Four of these are the corner legs of a movable stand under a 178 kg robot cell. Each runs from a foot plate 125 mm above the floor to the table's underside at 770 mm. The foot plate brings four M8 screws on a 30 mm square. Rails 60 mm deep meet two neighbouring sides at foot and top. Every rail end has two M8 button-head screws, 30 mm apart, at 45 or 600 mm above the post's foot, which are turned with a 5 mm key from the far side. Panels 8 mm thick slide in from above and are held along their edges, and brackets must be addable at any height later. It stands indoors, and 160 a year are needed.

A slotted 60 mm aluminium profile does nearly everything here as bought: it holds the panels, takes brackets at any height, and needs no paint. At 160 a year a welded steel leg would only add jigs and finishing.

The post is sawn to 770 − 125 = 645 mm. Its four cores lie on a 30 mm square, so they are tapped M8, 22 mm deep, at the foot for the plate.

The rails' screw heads hang behind the lips of the post's slots, out of sight. To tighten them, 7 mm holes go right through the post at 45 and 600 mm, on both slot lines and in both directions, eight in all. A 5 mm key is 5.8 mm over its corners and passes them.

The load is small: 178 / 4 = 45 kg a post. The 60 mm size is there for stiff joints when the arm swings.

CAD program (CadQuery, mm):

```python
"""Stand post."""

import cadquery as cq

STAND_FOOT = 125
STAND_TOP = 770
STOUT, SLIM = 60, 30  # the two profiles of the 30 series
SLOT = [(4.1, 0), (4.1, 2), (8.25, 2), (8.25, 4.8), (4.05, 9)]  # half a slot 8: across and deep
PROFILE_CORE = 6.8
PROFILE_CORNER = 2
TAP, TAP_DEPTH = 8, 22
WRENCH_HOLE = 7
STOUT_VOID = [(28, 4.5), (24.4, 4.5), (19.9, 9), (11, 9), (9, 11), (9, 19.9), (4.5, 24.4), (4.5, 28)]  # a quarter of it
LINTEL = STAND_TOP - STOUT
LENGTH = STAND_TOP - STAND_FOOT


def slot_points(middle, face):
    """The way round a slot in an upper face, from right to left."""
    return [(middle + u, face - v) for u, v in SLOT] + [(middle - u, face - v) for u, v in SLOT[::-1]]


def quarters(points):
    return [(x * c - y * s, x * s + y * c) for c, s in ((1, 0), (0, 1), (-1, 0), (0, -1)) for x, y in points]


slots = [SLIM / 2, -SLIM / 2]
profile_outline = quarters([(STOUT / 2, STOUT / 2), *(p for middle in slots for p in slot_points(middle, STOUT / 2))])
profile_cores = [(x, y) for x in slots for y in slots]
wrench = [(u, z) for u in slots for z in (STOUT - SLIM / 2, LINTEL - STAND_FOOT + SLIM / 2)]

bar = (
    cq.Workplane("XY")
    .polyline(profile_outline)
    .close()
    .extrude(LENGTH)
    .edges(">(1,1,0) or <(1,1,0) or >(1,-1,0) or <(1,-1,0)")
    .fillet(PROFILE_CORNER)
)
void = cq.Workplane("XY").polyline(quarters(STOUT_VOID)).close().extrude(LENGTH)
cores = cq.Workplane("XY").pushPoints(profile_cores).circle(PROFILE_CORE / 2).extrude(LENGTH)
bar = bar.cut(void).cut(cores)

# the cores are tapped at the foot
bar = bar.cut(cq.Workplane("XY").pushPoints(profile_cores).circle(TAP / 2).extrude(TAP_DEPTH))

# wrench holes, through both ways
for plane in ("YZ", "XZ"):
    bar = bar.cut(
        cq.Workplane(plane)
        .workplane(offset=-STOUT / 2 - 1)
        .pushPoints(wrench)
        .circle(WRENCH_HOLE / 2)
        .extrude(STOUT + 2)
    )

result = bar
```
